- The job: front member of the frame under a tilting rig. The strut that props the rig stands on it.
- Datum: the rail's middle, x to the right.
- End members: inner faces at x ±560 mm. Each offers one M8 screw on the rail's centre line, reached from outside.
- Strut foot: a saddle 74 mm long, centred at x = 12, with a channel 40.2 mm wide that sits over the rail from above. The strut's pivot on it lies 72 mm above the rail's middle. Its two M6 screws enter from the front at x −16 and 40, at mid-height.
- Hose holder: one M6 screw on the rear face at x −420, at mid-height.
- Load: 600 N up or down from the strut, within 25 degrees of vertical.
- Front and top are in plain view, indoors.
- Quantity: 25 a year.

The saddle's channel asks for a 40 mm square section. A 40 x 40 mm profile in 6063-T6 with all four faces closed gives that and a clean front. It is sawn to 1,120 mm and its core is tapped M8, 19 mm deep, at each end.

A downward load passes from the saddle straight to the top face. At mid-span 600 N gives 600 x 1,120 / 4 = 168 N m. With the lean, and counting the walls in pairs, the stress is about 50 MPa, well below yield.

The lean also twists the rail, as the strut's pivot lies 72 mm above its middle: 600 x sin 25° x 72 mm = 18 N m, or 9 N m at each end. The one M8 screw there lies on the axis and holds this by friction alone. Tightened to 20 N m it clamps with about 12.5 kN; with a friction of 0.15 at a mean radius of 7 mm that holds 13 N m. This is enough, but with little to spare. Both screws are therefore tightened with a torque wrench, and the first frame is tried with 25 N m of twist on the saddle before a rig stands on it.

The 3.5 mm walls are too thin for M6 threads that hold a strut. The chambers behind them are open at the sawn ends, so nuts are slid in there before the end members go on. The walls need only 6.6 mm clearance holes: two in front at x −16 and 40, and one behind at x −420. They are drilled 6 mm deep and stop in the chamber.

The part in CadQuery (millimetres):

```python
"""Bed front rail."""

import cadquery as cq

CLEAR = {2: 2.4, 3: 3.4, 4: 4.5, 5: 5.5, 6: 6.6, 8: 9}
CELL = 40
WIDE = 80
CORE = 6.8
PROFILE_R = 4
CHAMBER = [(16.5, -10), (16.5, 10), (12.5, 10), (7.5, 5.5), (7.5, -5.5), (12.5, -10)]  # behind each closed face
CORE_THREAD = 19
HALF_W, HALF_D = 640, 290
RAIL_Y = HALF_D - CELL / 2
LONG = 2 * (HALF_W - WIDE)
HOSE_CLIP_X = -420
STRUT_FOOT = (12, -RAIL_Y, 1080)
SADDLE_PITCH = 56


def about(size, middle=0):
    return middle - size / 2, middle + size / 2


def profile(w, h, length):
    """A closed profile along x, w x h, centred on the origin."""
    section = cq.Workplane("YZ")
    body = section.rect(w, h).extrude(length / 2, both=True).edges("|X").fillet(PROFILE_R)
    chamber = section.polyline(CHAMBER).close().extrude(length / 2, both=True)
    for quarters in range(4):
        body = body.cut(chamber.rotate((0, 0, 0), (1, 0, 0), 90 * quarters))
    core = section.circle(CORE / 2).extrude(length / 2, both=True)
    corners = section.rarray(w - 10, h - 10, 2, 2).rect(5.5, 5.5).extrude(length / 2, both=True)
    return body.cut(core).cut(corners)


rail = profile(CELL, CELL, LONG)

# M8 in the core at both ends
for end in ("<X", ">X"):
    rail = rail.faces(end).workplane(origin=(0, 0, 0)).hole(8, CORE_THREAD)

screw_holes = (
    cq.Workplane("XZ", origin=(0, -CELL / 2, 0))
    .pushPoints([(x, 0) for x in about(SADDLE_PITCH, STRUT_FOOT[0])])
    .circle(CLEAR[6] / 2)
    .extrude(-6)
)
hose_clip_hole = cq.Workplane("XZ", origin=(HOSE_CLIP_X, CELL / 2, 0)).circle(CLEAR[6] / 2).extrude(6)

result = rail.cut(screw_holes).cut(hose_clip_hole)
```
